Job: the turning face of a robot joint, to which the moving link bolts. Depths are measured back from that face, angles from one planet pin.

- Link: six M2.5 screws on a 25 mm circle, from 30°.
- Output bearing: 30 mm bore, 4 mm wide, inner ring starting 1.8 mm deep. A fixed ring of 35 mm bore surrounds the face.
- Three hardened pins, 4 mm by 13.5 mm, on a 24 mm circle, from 0.3 to 13.8 mm deep. Each carries a gear whose 222 N acts 9.75 mm deep; nothing else supports them.
- A rear carrier butts at 7 mm and is pulled up by three M2.5 countersunk screws on the same circle, midway between the pins. Its lips, 30.03 mm in bore, centre it on the flange from 5.8 to 7 mm deep and hold the output bearing's inner ring from behind.
- Centre bearing: 13 mm outside, 5 mm wide, from 1.5 mm deep. It must not creep forward.

The link brings 8 N m, 300 N radially and 75 N axially. Dust and splashes must not get through the link's holes. Build 1,500 a year.

The pins overhang, so the flange must hold them by itself: 222 N at 2.75 mm behind its rear face is 0.61 N m on each. They are pressed by 0.025 mm into reamed holes and grip over 6.7 mm. Only 1 mm of metal lies outside each hole, hence 7075-T6.

The piece is turned from bar. A 33 mm plate, 1.8 mm thick, turns with 1 mm of gap in the fixed ring and shoulders the output bearing. The hub behind it is 29.97 mm, which leaves 0.03 mm for bonding, since pressed pins swell it.

The link's threads are 4.5 mm deep in holes of 5.3 mm, so 1.7 mm of floor keeps dirt out.

The centre bearing presses into a 12.99 mm seat against a 0.5 mm lip. Two 4 mm pockets, 8 mm from the axis, break into that bore. Screw heads in them lap the bearing's outer ring and stop it creeping forward.

The part in build123d (millimetres):

```python
"""Output flange. Its rear face lies at z = 0 and the turning face at z = 7, so a depth in the brief is 7 - z. One planet pin is on +x."""

from build123d import *

FOOT_H = 3.5
RIM_H = 2.8
SLEEVE_H = 31.7
FRONT_H = 1.8
FLANGE_D, FLANGE_PROUD, FLANGE_EDGE = 33, 0.5, 0.4
OUTPUT_HOLE_R, OUTPUT_HOLES, OUTPUT_HOLE_ANGLE = 12.5, 6, 30  # M2.5, for the moving link
EDGE, LEAD = 0.2, 0.3  # edge break; lead-in
BEARING_PRESS = 0.01
PIN_PRESS = 0.025
HUB_BOND = 0.03  # the output bearing is bonded on its aluminium hub, which swells over the pressed pins and grows when hot
M2 = 2
M2_CORE = 1.6
M25 = 2.5
M25_CORE = 2.05
M25_CLEAR = 2.7
HEAD_RIM = 0.15  # the straight edge of a countersunk head
FRONT_SCREW = dict(d=M2, length=5, head=3.7, key=1.3)
RADIAL_SCREW = dict(d=M2, length=5, head=4, key=1.5)
FLANGE_SCREW = dict(d=M25, length=12, head=4.7, key=1.5)
BOARD_SCREW = dict(d=M2, length=8, head=3.7, key=1.3)
FRONT_SINK, RADIAL_SINK, FLANGE_SINK, BOARD_SINK = (screw["head"] + 2 * HEAD_RIM for screw in (FRONT_SCREW, RADIAL_SCREW, FLANGE_SCREW, BOARD_SCREW))
OUTPUT_HOLE_MOUTH = 2.8
KEEPER_R, KEEPER_POCKET, KEEPER_ANGLE = 8, 4, 90  # two wafer-head screws lap the centre bearing
MAIN = dict(bore=30, od=37, width=4, inner=32.3, outer=34.9, ball=1.9, balls=24, play=0.004, contact=30)  # 6706 size, sealed
CENTRE = dict(bore=6, od=13, width=5, inner=8.2, outer=11.3, ball=2.2, balls=8, play=0.012)  # 686-ZZ
OUT_BEARING = dict(bore=4, od=8, width=2, inner=5.3, outer=6.7, ball=1.2, balls=7, play=0.008)  # MR84
PLANETS = 3
OUT_MODULE = 0.5
OUT_SUN = 24
OUT_PLANET = 24
OUT_ORBIT = OUT_MODULE * (OUT_SUN + OUT_PLANET) / 2
OUT_PIN_D = OUT_BEARING["bore"]
MAIN_SEAT_H = 3.5
FLANGE_H, CENTRE_SUNK, CENTRE_LIP_D = 7, 1.5, 11.6
OUTPUT_TAP_H, OUTPUT_HOLE_H, KEEPER_TAP_H, KEEPER_HOLE_H = 4.5, 5.3, 3.6, 4.2
Z_SEAM = FOOT_H + RIM_H
Z_FRONT = Z_SEAM + SLEEVE_H
Z_FACE = Z_FRONT + FRONT_H + FLANGE_PROUD
Z_MAIN = Z_FRONT - MAIN_SEAT_H
Z_FLANGE = Z_FACE - FLANGE_H
FLANGE_HUB_H = Z_MAIN + MAIN["width"] - Z_FLANGE
UP = (Align.CENTER, Align.CENTER, Align.MIN)
DOWN = (Align.CENTER, Align.CENTER, Align.MAX)


def rims(builder, *places):
    """The circular edges at each (diameter, height)."""
    circles = builder.edges().filter_by(GeomType.CIRCLE)
    return [e for e in circles for d, z in places if abs(2 * e.radius - d) < 1e-4 and abs(e.arc_center.Z - z) < 1e-4]


hub_d, seat_d = MAIN["bore"] - HUB_BOND, CENTRE["od"] - BEARING_PRESS
with BuildPart() as flange:
    Cylinder(hub_d / 2, FLANGE_HUB_H, align=UP)
    with Locations((0, 0, FLANGE_H)):
        Cylinder(FLANGE_D / 2, FLANGE_H - FLANGE_HUB_H, align=DOWN)
        CounterBoreHole(CENTRE_LIP_D / 2, seat_d / 2, CENTRE_SUNK + CENTRE["width"])
    chamfer(rims(flange, (FLANGE_D, FLANGE_H)), FLANGE_EDGE)
    chamfer(rims(flange, (hub_d, 0), (seat_d, FLANGE_H)), LEAD)
    with Locations((0, 0, FLANGE_H)):
        with PolarLocations(OUT_ORBIT, PLANETS):
            CounterSinkHole((OUT_PIN_D - PIN_PRESS) / 2, OUT_PIN_D / 2 + EDGE / 2, counter_sink_angle=90)
        with PolarLocations(OUT_ORBIT, PLANETS, 180 / PLANETS):
            CounterSinkHole(M25_CLEAR / 2, FLANGE_SINK / 2, counter_sink_angle=90)
        with PolarLocations(OUTPUT_HOLE_R, OUTPUT_HOLES, OUTPUT_HOLE_ANGLE):
            CounterBoreHole(M25_CORE / 2, M25 / 2, OUTPUT_TAP_H, OUTPUT_HOLE_H)
            CounterSinkHole(M25_CORE / 2, OUTPUT_HOLE_MOUTH / 2, OUTPUT_TAP_H, 90)
        with PolarLocations(KEEPER_R, 2, KEEPER_ANGLE):
            Cylinder(KEEPER_POCKET / 2, CENTRE_SUNK, align=DOWN, mode=Mode.SUBTRACT)
            CounterBoreHole(M2_CORE / 2, M2 / 2, CENTRE_SUNK + KEEPER_TAP_H, CENTRE_SUNK + KEEPER_HOLE_H)

result = flange.part
```
